Under a litter machine's turning drum, this piece closes the base, leads waste down, and carries housing and drive. Measure from the floor under the drum's middle, y to the back. The drum's axis lies at z 404; its radius is 240, its middle flange's 250, and its waste port, 134 by 160, stops at the bottom. Rollers, 28 across and 14 wide, reach up at (±115.5, ±98), on 5 by 30 pins at z 186.7 in the lower half. The drive's stand sits at z 241 on screws at (±59, 232 and 243), with 15 N m about y. Its cables pass down at (±33, 243). The housing's sides stand at z 241 too, on sloping tabs at x ±190, y ±88 to ±112, and latch at about x ±200, y −54 to −28. A reed switch under the deck at (187, 59) and spring contacts through it at (−175.5, 122) sense the covers. The lower half joins at z 183, 426 wide, y −248 to 274, by 3.9 screws at (±156, ±48), (0, −180) and (±88, 222). Pinch flaps reach through both sides of the waste opening, on 4 mm pins seated in the lower half at (±91.5, ±55.5), z 143. An 8 mm bin-full sensor looks in through the chute's rear wall at x 0. Four lights, a 16 mm button and a 10 mm disc show in front; their carrier hangs on 2.9 screws at (18 and 143, −206), z 195. Yearly need: 50,000.

I form deck, bowl and chute as one ABS moulding, so falling litter meets no joint between bowl and chute. The bowl follows the drum at 5 mm, with a groove for its flange.

The waste mouth is 155 by 166 mm, which clears the port by 10 mm at each side and 3 mm at each end. It overhangs the chute below, 168 by 174 mm, so falling waste drops clear of the walls. Notches in the chute's lower edge pass the flaps' arms.

The drive's 15 N m acts across screws 118 mm apart: 127 N, or 64 N for each of two screws. They bite into deep bosses under the deck, and two 3 mm pegs place the stand before the screws go in.

Slots in the deck take the housing's tabs, and a slanted ledge holds its latches. Ribs underneath keep the roller pins down in their seats. The panel's holes all run straight to the front, so one slide in the mould forms them.

The part in CadQuery (millimetres):

```python
"""Base top."""

import math
import cadquery as cq


def sind(angle):
    return math.sin(math.radians(angle))


def cosd(angle):
    return math.cos(math.radians(angle))


def tand(angle):
    return math.tan(math.radians(angle))


def polar(radius, angle):
    """x and z about the drum's axis; angles run counter-clockwise, seen from the front."""
    return radius * cosd(angle), radius * sind(angle)


WALL = 2.5
RIB = 1.8
DRAFT = 0.6
PLAY = 0.2
FAR = 700
AXIS_Z = 404  # the drum's axis above the floor
SIDES = (1, -1)
CORNERS = ((1, -1), (-1, -1), (1, 1), (-1, 1))
BOSS = {2.9: 6.4, 3.9: 8.4}
PILOT = {2.9: 2.3, 3.9: 3.1}
CLEAR = {2.9: 3.2}
DRUM_R = 240
DRUM_FRONT = -212
DRUM_REAR = 210
BELLY_R, SHOULDER_R = 1070, 138  # the two arcs of the drum's flank
BELLY_FROM, BELLY_TO = 2, 8  # the belly's slope at the joint and at the shoulder
TONGUE_H = 2
PORT_ANGLE = 55
UPRIGHT_SCREWS = [(s * 59, y) for s in SIDES for y in (232, 243)]
UPRIGHT_PEGS, UPRIGHT_PEG_D = [(s * 53, 237.5) for s in SIDES], 3
ROLLER_R, ROLLER_W, ROLLER_Y, ROLLER_ANGLE, PIN_D, PIN_L = 14, 14, 98, 28, 5, 30
SHELL_R, SHELL_ARC = 260, 505
LINE_Y = -12
LINE_W = 0.8
LINE_DEEP = 0.3
TAB_SPANS = ((-112, -88), (88, 112))
TAB_SLOPE = 42
CATCH_SPAN = (-54, -28)
LEDGE_Z = -1.5
GUARD_Y = 59
CONTACT_AT = (-175.5, 122)
CONTACT_SIZE = (4, 10, 3.5)
SEAM_Z, DECK_Z, FLOOR_Z = 183, 241, 135
FOOT_Z = DECK_Z - AXIS_Z
TOP_ROWS = ((SEAM_Z, 0, 213, 248, 274, 3, 2.45), (197.5, 4, 212.3, 246, 273, 3, 2.42), (214, 10, 210.7, 240, 271.5, 3.05, 2.38),
            (229, 19, 208.2, 227, 269.5, 3.05, 2.32), (DECK_Z, 28, 205.5, 203, 267, 3, 2.25), (253, 0, 200, 150, 261, 3, 2.2))
SADDLE = 54  # the front sags this many degrees to each side, under the entry
BOWL_GAP, GROOVE_R, GROOVE_HALF = 5, 255, 12
CHUTE_X = 84
CHUTE_Y = 87
CHUTE_CORNER = 4
MOUTH_X, MOUTH_Y, MOUTH_CORNER = 77.5, 83.2, 3  # the bowl overhangs the chute as far as this
BASE_SCREWS = [(s * 156, t * 48, 202) for s, t in CORNERS] + [(0, -180, 181), (88, 222, 225), (-88, 222, 225)]  # x, y, where the halves meet
CABLE_HOLE, CABLE_HOLE_D = (33, 243), 12
OVAL_AT, OVAL_SIZE, OVAL_TURN, OVAL_DEEP = (191, -130), (9.5, 4.5), 30, 0.5
LEVEL_Z = 146
LEVEL_D = 8
REED_PITCH = 14
REED_STAND = 7.5
COVER_REED = (187, GUARD_Y)
PINCH_X = 91.5
PINCH_Z = 143
PINCH_PIN = 4
PINCH_HALF = 52.3
PINCH_SEAT = 55.5
NUB_Y = 36
NUB_H = 20.5
ARM_H = 9
ARM_T = 2.6
PINCH_ARMS = ((-PINCH_HALF, ARM_H), (PINCH_HALF, ARM_H), (NUB_Y, NUB_H))
LIGHTS, LIGHT_D = ((36, 192), (57, 194), (77, 197), (97, 201.5)), 4.4
BUTTON_AT = (120, -222.4, 212.5)
BUTTON_D = 16
DISC_AT = (116.5, -232.3, 191.5)
DISC_D = 10
CARRIER_Y = -197
CARRIER_FEET, CARRIER_FOOT_Y = ((18, 195), (143, 195)), -206  # x, z of their upper face
DISC_KEY = (3.6, 1.3)
HALVES = (0, 180)


def to_front(shape):
    return shape.rotate((0, 0, 0), (1, 0, 0), 90)


def upside(shape):
    return shape.rotate((0, 0, 0), (1, 0, 0), 180)


def about_z(shape, angle):
    return shape.rotate((0, 0, 0), (0, 0, 1), angle)


def stud(d, h, draft=DRAFT):
    """A drafted round, d across at z = 0, that narrows toward h (downward if h is negative)."""
    return cq.Solid.makeCone(d / 2, d / 2 - abs(h) * tand(draft), abs(h), cq.Vector(0, 0, 0), cq.Vector(0, 0, 1 if h > 0 else -1))


def boss(screw, h):
    """A screw boss with its mouth at z = 0 and its root h below."""
    return stud(BOSS[screw], -h, -DRAFT).cut(stud(PILOT[screw], -h, DRAFT * min(1, 18 / h)))


def slab(w, l, h, corner=0, draft=DRAFT):
    """A drafted block, w by l at z = 0, that narrows toward h."""
    wires = []
    for z, less in ((0, 0), (h, h * tand(draft))):
        x, y = w / 2 - less, l / 2 - less
        wire = cq.Wire.makePolygon([cq.Vector(*p) for p in ((-x, -y, z), (x, -y, z), (x, y, z), (-x, y, z))], close=True)
        wires.append(wire.fillet2D(corner - less, wire.Vertices()) if corner else wire)
    return cq.Solid.makeLoft(wires, True)


def span(x=(-FAR, FAR), y=(-FAR, FAR), z=(-FAR, FAR)):
    """A box between limits."""
    x, y, z = sorted(x), sorted(y), sorted(z)
    return cq.Solid.makeBox(x[1] - x[0], y[1] - y[0], z[1] - z[0], cq.Vector(x[0], y[0], z[0]))


def turned(points, plane="XY"):
    """A polygon of radius and height, turned about the plane's upright axis."""
    return cq.Workplane(plane).polyline(points).close().revolve(360, (0, 0, 0), (0, 1, 0))


def plan(z, sag, half, front, rear, n_front, n_rear, count=36):
    """Points of a cushion's outline: a superellipse whose front sags."""
    points = []
    for k in range(count):
        t = 360 * k / count
        n, length = (n_front, front) if cosd(t) > 0 else (n_rear, rear)
        reach = (abs(sind(t)) ** n + abs(cosd(t)) ** n) ** (-1 / n)
        dip = sag * (1 + cosd(180 * min(min(t, 360 - t) / SADDLE, 1))) / 2
        points.append(cq.Vector(half * reach * sind(t), -length * reach * cosd(t), z - dip))
    return points


def hoop(points):
    return cq.Wire.assembleEdges([cq.Edge.makeSpline(points, periodic=True, parameters=[float(k) for k in range(len(points) + 1)])])


def inset(points, by):
    """A level outline, moved inward."""
    return [p + cq.Vector(0, 0, 1).cross(b - a).normalized() * by for a, p, b in zip(points[-1:] + points, points, points[1:] + points[:1])]


def cushion(wall=0):
    """Half of the base from its seam on, or with wall the room inside it."""
    rings = [plan(*row) for row in TOP_ROWS]
    if wall:
        inner = [[p - cq.Vector(0, 0, TONGUE_H + 0.5) for p in inset(rings[0], wall - 0.1)]]
        for below, ring, above in zip(rings, rings[1:], rings[2:]):
            normals = [(b - a).cross(up - down).normalized() for a, b, down, up in zip(ring[-1:] + ring, ring[1:] + ring[:1], below, above)]
            inner.append([p - normal * wall for p, normal in zip(ring, normals)])
        rings = inner + [[p - cq.Vector(0, 0, wall) for p in inset(rings[-1], wall / 5)]]
    return cq.Solid.makeLoft([hoop(ring) for ring in rings])


def seam_prism(by, z0, z1):
    """The base's outline at its seam, moved inward, between two heights."""
    outline = cq.Face.makeFromWires(hoop(inset(plan(z0, *TOP_ROWS[0][1:]), by)))
    return cq.Solid.extrudeLinear(outline, cq.Vector(0, 0, z1 - z0))


KNEE_Y = BELLY_R * (sind(BELLY_TO) - sind(BELLY_FROM))
KNEE_R = DRUM_R - BELLY_R * (cosd(BELLY_FROM) - cosd(BELLY_TO))


def drum_r(y, off=0):
    """Radius of the drum's flank at y, or of a face that stands off it."""
    if abs(y) <= KNEE_Y + off * sind(BELLY_TO):
        return DRUM_R - BELLY_R * cosd(BELLY_FROM) + math.sqrt((BELLY_R + off) ** 2 - (abs(y) + BELLY_R * sind(BELLY_FROM)) ** 2)
    return KNEE_R - SHOULDER_R * cosd(BELLY_TO) + math.sqrt((SHOULDER_R + off) ** 2 - (abs(y) - KNEE_Y + SHOULDER_R * sind(BELLY_TO)) ** 2)


def globe(off=0):
    """The drum's solid body, or one that stands off it."""
    knee = KNEE_Y + off * sind(BELLY_TO)
    front, rear = DRUM_FRONT - off, DRUM_REAR + off
    section = cq.Workplane("XY").moveTo(0, front).lineTo(drum_r(front, off), front)
    for a, b in ((front, -knee), (-knee, 0), (0, knee), (knee, rear)):
        middle = (a + b) / 2
        section = section.threePointArc((drum_r(middle, off), middle), (drum_r(b, off), b))
    return section.lineTo(0, rear).close().revolve(360, (0, 0, 0), (0, 1, 0))


def shell_r(y):
    return SHELL_R - SHELL_ARC + math.sqrt(SHELL_ARC ** 2 - y * y)


def foot_x(y):
    """Where the shell's outer face stands on the deck."""
    return math.sqrt(shell_r(y) ** 2 - FOOT_Z ** 2)


def along_foot(points, ys):
    """A section, given from the shell's foot line, that runs along this line between two y."""
    wires = [cq.Wire.makePolygon([cq.Vector(foot_x(y) + x, y, DECK_Z + z) for x, z in points], close=True) for y in ys]
    return cq.Solid.makeLoft(wires, True)


def on_tab(x, z, off=0):
    """A place on a sloping tab, or one that stands square off it."""
    return x + z / tand(TAB_SLOPE) + off * sind(TAB_SLOPE), z - off * cosd(TAB_SLOPE)


TAB_OUT, TAB_IN = -0.6, -3.1
LEDGE = (on_tab(TAB_OUT + PLAY, LEDGE_Z), on_tab(TAB_OUT + PLAY, -2 * WALL), on_tab(TAB_OUT + PLAY, LEDGE_Z, 2))  # cut from the deck, square to the pull
TRACK_R = drum_r(ROLLER_Y)
ROLLER_X, ROLLER_Z = polar(TRACK_R + ROLLER_R, ROLLER_ANGLE - 90)
ROLLERS = [(s * ROLLER_X, t * ROLLER_Y, AXIS_Z + ROLLER_Z) for s, t in CORNERS]
CRADLE_Y = ROLLER_W / 2 + 0.6 + WALL / 2  # from a roller's middle to the middle of a cradle's cheek


def bowl(off=0):
    """The hollow that the drum lies in, with the groove for its flange."""
    groove = turned([(200, -GROOVE_HALF - 14 - off), (GROOVE_R + off, -GROOVE_HALF - 0.8 * off), (GROOVE_R + off, GROOVE_HALF + 0.8 * off), (200, GROOVE_HALF + 14 + off)])
    hollow = globe(BOWL_GAP + off).union(groove)
    return hollow.rotate((0, 0, 0), (0, 1, 0), -PORT_ANGLE).translate((0, 0, AXIS_Z)).val()


def chute(off=0, lean=1):
    """The waste chute, or a body that stands off it; it widens upward, or with lean -1 downward."""
    return slab(2 * (CHUTE_X + off), 2 * (CHUTE_Y + off), 60, CHUTE_CORNER + off, -lean * DRAFT).translate((0, 0, FLOOR_Z + WALL + 0.5))


def chute_mouth():
    """The opening in the bowl."""
    return slab(2 * MOUTH_X, 2 * MOUTH_Y, 50, MOUTH_CORNER, -DRAFT).translate((0, 0, AXIS_Z - GROOVE_R - 2 * WALL))


def panel_holes():
    """Holes for the lights, the button and the dark disc; they open toward the front."""
    holes = [(x, z, LIGHT_D + 0.3) for x, z in LIGHTS] + [(BUTTON_AT[0], BUTTON_AT[2], BUTTON_D + 1.6), (DISC_AT[0], DISC_AT[2], DISC_D + 0.9)]
    key = to_front(slab(DISC_KEY[0] + 0.5, DISC_KEY[1] + 0.5, 60, 0, -DRAFT)).translate((DISC_AT[0] - DISC_D / 2, DISC_AT[1] + 10, DISC_AT[2]))
    return [to_front(stud(d - 0.6, 110, -DRAFT)).translate((x, CARRIER_Y - 6, z)) for x, z, d in holes] + [key]


def deck_openings():
    """What passes through the deck and the bowl from above: roller windows, cable holes, the spring contacts, and slots for the shell."""
    windows = [slab(2 * ROLLER_R + 2, ROLLER_W + 1.2, 40, 2, -1).translate((x, y, z - 12)) for x, y, z in ROLLERS]
    holes = [stud(CABLE_HOLE_D, 10, -1).translate((s * CABLE_HOLE[0], CABLE_HOLE[1], DECK_Z - 5)) for s in SIDES]
    holes.append(slab(CONTACT_SIZE[0] + PLAY, CONTACT_SIZE[1] + PLAY, 6, 0, -1).translate((*CONTACT_AT, DECK_Z - 3)))
    inner, outer = on_tab(TAB_IN, -WALL)[0] - PLAY, TAB_OUT + PLAY
    slots = [along_foot([(outer, 2), (inner, 2), (inner, -4), (outer, -4)], (a - 0.3, b + 0.3)) for a, b in TAB_SPANS]
    slots.append(along_foot([on_tab(outer, 2), (inner - 2.5, 2), (inner - 2.5, -3), on_tab(outer, -3)], (CATCH_SPAN[0] - 0.3, CATCH_SPAN[1] + 0.3)))
    return windows + holes + slots + [slot.mirror("YZ") for slot in slots]


def chute_notches():
    """Notches in the chute's lower edge for the pinch bars, which screen them, and for the bin-full sensor, which fills its own."""
    bars = [about_z(slab(10, ARM_T + 1.6, PINCH_Z + h + 2.2 - FLOOR_Z, 0, 1).translate((CHUTE_X, y, FLOOR_Z)), turn) for turn in HALVES for y, h in PINCH_ARMS]
    return bars + [slab(LEVEL_D + 1, 10, LEVEL_Z + 6.5 - FLOOR_Z, 0, 1).translate((0, CHUTE_Y, FLOOR_Z))]


def side_lines():
    """The shell's fine line runs on down both flanks of the base."""
    core = cushion(LINE_DEEP)
    return [span((s * 190, s * FAR), (LINE_Y - LINE_W / 2, LINE_Y + LINE_W / 2)).cut(core) for s in SIDES]


def pin_keepers():
    """Ribs that hold the roller pins down in their cradles, and stop their ends.."""
    start, end = CRADLE_Y + 2, PIN_L / 2 + PLAY
    over = [slab(RIB, end - start + PLAY, 16, 0, -DRAFT).translate((x, y + s * (start + end + PLAY) / 2, z + PIN_D / 2 + PLAY)) for x, y, z in ROLLERS for s in SIDES]
    beside = [slab(RIB + 0.6, 2.4, 20, 0, -DRAFT).translate((x, y + s * (end + 1.2), z - 1.5)) for x, y, z in ROLLERS for s in SIDES]
    return over, beside


def reed_posts(h):
    """A screw boss and a post with a peg, under a sensor that lies on z = 0."""
    screw = stud(BOSS[2.9], -h, -DRAFT).cut(stud(PILOT[2.9], -min(h, 4 * 2.9)))
    post = stud(CLEAR[2.9] + 1, -h, -DRAFT).fuse(stud(CLEAR[2.9] - PLAY, 2.8))
    return screw.translate((-REED_PITCH / 2, 0, 0)).fuse(post.translate((REED_PITCH / 2, 0, 0)))


under_deck = DECK_Z - WALL
keep = cushion(WALL / 2).intersect(span(z=(0, DECK_Z - WALL / 2))).fuse(span((-150, 150), (-195, 195), (FLOOR_Z, SEAM_Z + 1)))

# bowl, chute and bosses
bowl_outside = bowl(WALL)
inside = bowl_outside.intersect(span(z=(0, DECK_Z)))
inside = inside.fuse(chute(WALL).cut(chute(0, -1).cut(bowl_outside))).clean()
inside = inside.fuse(*[upside(stud(BOSS[3.9], -20, -DRAFT)).translate(at) for at in BASE_SCREWS]).clean()
inside = inside.fuse(*[stud(BOSS[3.9], 14, -DRAFT).translate((x, y, under_deck - 10)) for x, y in UPRIGHT_SCREWS]).clean()
inside = inside.fuse(*[upside(boss(2.9, 34)).translate((x, CARRIER_FOOT_Y, z)) for x, z in CARRIER_FEET]).clean()
inside = inside.fuse(about_z(upside(reed_posts(REED_STAND + WALL)), -90).translate((*COVER_REED, under_deck - REED_STAND))).clean()
for ribs in pin_keepers():
    inside = inside.fuse(*ribs).clean()
# ribs keep the pinch bars' pins in their seats
pin_ribs = [about_z(slab(8, 1.3, 40, 0, -DRAFT).translate((PINCH_X - 2, t * PINCH_SEAT, PINCH_Z + PINCH_PIN / 2 + 0.3)), turn) for turn in HALVES for t in SIDES]
inside = inside.fuse(*pin_ribs).clean()

top = cushion().intersect(span(z=(0, DECK_Z)))
top = top.cut(cushion(WALL).intersect(span(z=(0, under_deck)))).clean()
top = top.cut(*panel_holes()).clean()
top = top.cut(seam_prism(WALL / 2 - 0.1, SEAM_Z - 2, SEAM_Z + TONGUE_H + PLAY)).clean()  # rebate for the lower half's lip
top = top.fuse(inside.intersect(keep)).clean()
top = top.cut(bowl()).clean()
top = top.cut(chute_mouth()).clean()

# they locate the upright
peg = turned([(0, 0), (UPRIGHT_PEG_D / 2, 0), (UPRIGHT_PEG_D / 2 - 0.03, 2.5), (UPRIGHT_PEG_D / 2 - 0.6, 3.5), (0, 3.5)], "XZ").val()
top = top.fuse(*[peg.translate((x, y, DECK_Z)) for x, y in UPRIGHT_PEGS]).clean()

pilots = [stud(PILOT[3.9], 11.5).translate(at) for at in BASE_SCREWS] + [stud(PILOT[3.9], -13).translate((x, y, DECK_Z)) for x, y in UPRIGHT_SCREWS]
top = top.cut(*chute_notches()).clean()
top = top.cut(*deck_openings()).clean()
ledge = along_foot(LEDGE, (CATCH_SPAN[0] - 0.3, CATCH_SPAN[1] + 0.3))
top = top.cut(ledge, ledge.mirror("YZ")).clean()
top = top.cut(*pilots).clean()
top = top.cut(*side_lines()).clean()

# small oval recess on the right shoulder
oval = cq.Workplane("XY", origin=(*OVAL_AT, SEAM_Z + 30)).slot2D(*OVAL_SIZE, OVAL_TURN).extrude(40).val()
top = top.cut(oval.cut(cushion().translate((0, 0, -2 * OVAL_DEEP)))).clean()

result = cq.Workplane(obj=top)
```
